- A driven leg of a toy rabbit. It turns full circles, lifts the rump with its back and pushes the body forward.
- Datum: hip axis, x to the tail, y up, with the toy standing.
- Floor: 51.65 mm below the axis. The body stands 3.9 degrees nose down.
- It seats on a 20 mm disc. Two M2.5 × 12 bolts, on a 13.4 mm circle at 60 and 240 degrees from the tail upward, also pass 6 mm of discs, 1.1 mm of washers and a 2 mm nut. Their tips must not pass the nut.
- Screw tips, 2.2 mm across, stand 2 mm out of the disc at 150 and 330 degrees.
- On the axis is a screw head, 6 mm across and 1.9 mm high.
- The toy's length allows a reach of 75 mm.
- Loads: 0.098 N m; 5 N sideways on the foot.
- 3,000 a year.

The bolts settle the thickness: 12 − 6 − 1.1 − 2 leaves 2.9 mm, so a 3 mm sheet keeps the tips just inside the nuts. I use MDF, laser-cut, because the outline is all curve.

That outline is 44 × 64 mm. The foot reaches about 54 mm from the axis, and a long curve runs from the thigh down the back to the heel. As the leg comes round, it rolls on this curve and raises the rump gradually, where a corner would jolt it.

A notch in front separates thigh from foot. Nearly 20 mm of wood remains behind it. A 5 N inward knock at mid-foot bends the leg most at the disc's edge: 5 × 42/(38 × 3²/6) = 3.7 MPa. On the toe, it bends the leg most at the notch, at about 4.2 MPa.

The 7 mm centre hole takes the screw head, which lies below the surface. Four 2.8 mm holes serve two bolts and two screw tips. The leg is flat and plain on both faces, so it fits either side.

The part in CadQuery (millimetres):

```python
"""Hind leg."""

import cadquery as cq

SHEET = 3  # the pieces are cut free, without the bridges that keep them in the kit's sheet
M2_5_HOLE = 2.8
HOCK = (12.2, -33.8)  # the notch between thigh and foot
THIGH = [(2.5, -28.3), (-6.5, -19), (-11.2, -7.5), (-11.3, 3.5), (-7, 10), (1.5, 12), (11.5, 8.3), (21.2, 0), (29.2, -12), (32, -29)]
FOOT = [(30.7, -40.5), (26, -46), (18, -50.5), (8, -52), (-2, -50.7), (-6, -47), (-4.5, -41), (3, -36.5)]
HUB_CIRCLE, HUB_HOLE = 13.4, 7
HUB_ANGLE = 60  # of the two bolts, from the tail upward

leg = (
    cq.Workplane("XY")
    .spline([HOCK, *THIGH, *FOOT, HOCK], makeWire=True)
    .extrude(SHEET)
    .faces(">Z")
    .workplane(origin=(0, 0, 0))
    .hole(HUB_HOLE)  # the shaft screw's head lies in it
)
leg = (
    leg.faces(">Z")
    .workplane(origin=(0, 0, 0))
    .polarArray(HUB_CIRCLE / 2, HUB_ANGLE, 360, 4)  # two bolts, and room for the tips of the disc screws
    .hole(M2_5_HOLE)
)

result = leg
```
